Users of a glue dispensing machine clamp their work on an exchangeable plate on its moving table. They drill it for their own clamps.

- Work area at least 180 x 140 mm, with a plain top.
- It rests on two bars, 10 mm wide and 120 mm long, 87.5 mm left and right of the table's middle.
- Each bar has M5 threads 48 mm before and behind its middle. A 5 mm dowel stands 8 mm high at its middle.
- The plate must return within 0.2 mm after removal.
- Load: 10 kg of work and a 100 N hand push.
- The nozzle comes down to 11 mm above the bars and must not touch.
- Glue at 200 °C may drip on it.
- The table accelerates at 3 m/s², so low mass helps.

Yearly need: 300.

Drips at 200 °C rule out common thermoplastics. Phenolic laminate doesn't melt, drills easily and weighs about 0.44 kg here, half as much as aluminium.

The plate measures 200 x 156 mm, enough to cover the bars and the work area. At 10 mm it stays 1 mm below the nozzle's lowest point. With 198 N in the middle of the 175 mm span and a modulus near 8 GPa it bends about 0.2 mm, so the path's height should be taught with the work in place.

One dowel enters a 5.05 mm hole and the other a 7 x 5.05 mm slot along the line between them. The slot takes up any error in their spacing. The play lets a corner move about 0.1 mm at most.

The M5 heads are sunk 5.5 mm, which leaves the top free. Outline, holes and slot are milled on a vacuum plate.

The model, in build123d:

```python
"""Fixture plate."""

from itertools import product as combinations
from build123d import *

RIGHT = (1, 0, 0)
BACK = (0, 1, 0)
UP = (0, 0, 1)
DOWN = (0, 0, -1)


def both(size, about=0):
    return about - size, about + size


def grid(xs, ys, zs):
    """Every point of the given rows; a single number is a row of one."""
    return list(combinations(*(row if hasattr(row, "__iter__") else [row] for row in (xs, ys, zs))))


def facing(point, way):
    """A place whose z runs along way, and whose x stays the product's x where it can."""
    return Plane(point, x_dir=BACK if abs(way[0]) == 1 else RIGHT if way[0] == 0 else UP, z_dir=way).location


CLEAR = {3: 3.4, 4: 4.5, 5: 5.5, 6: 6.6, 8: 9}
COUNTERBORE = {3: 6.5, 4: 7.5, 5: 9.5, 8: 14.5}
DOWEL = 5
UNDER_HEAD = 4.5  # laminate left under a counterbored screw
CHEEK_X = 87.5
FIXTURE_SCREWS = 48
FIXTURE = (200, 156, 10)
FIXTURE_HOLE, FIXTURE_SLOT = DOWEL + 0.05, 7


def bosses(diameter, length, points=((0, 0, 0),), way=UP, mode=Mode.ADD):
    with Locations(*(facing(p, way) for p in points)):
        Cylinder(diameter / 2, length, align=(Align.CENTER, Align.CENTER, Align.MIN), mode=mode)


def holes(diameter, depth, points=((0, 0, 0),), way=DOWN):
    bosses(diameter, depth, points, way, Mode.SUBTRACT)


def counterbores(size, thick, points, way=DOWN, left=UNDER_HEAD):
    holes(CLEAR[size], thick, points, way)
    holes(COUNTERBORE[size], thick - left, points, way)


def pads(size, radius, length, points=((0, 0, 0),), way=UP, mode=Mode.ADD):
    """Prisms on a rectangle with round corners, or on a slot if the radius is half its width."""
    with BuildSketch(mode=Mode.PRIVATE) as outline:
        if 2 * radius >= min(size):
            SlotOverall(max(size), min(size), rotation=90 * (size[1] > size[0]))
        elif radius:
            RectangleRounded(*size, radius)
        else:
            Rectangle(*size)
    with Locations(*(facing(p, way) for p in points)):
        add(Solid.extrude(outline.face(), (0, 0, length)), mode=mode)


def pockets(size, radius, depth, points=((0, 0, 0),), way=DOWN):
    pads(size, radius, depth, points, way, Mode.SUBTRACT)


thick = FIXTURE[2]
with BuildPart() as plate:
    pads(FIXTURE[:2], 2, thick)
    counterbores(5, thick, grid(both(CHEEK_X), both(FIXTURE_SCREWS), thick))
    holes(FIXTURE_HOLE, thick, [(-CHEEK_X, 0, thick)])
    pockets((FIXTURE_SLOT, FIXTURE_HOLE), FIXTURE_HOLE / 2, thick, [(CHEEK_X, 0, thick)])

result = plate.part
```
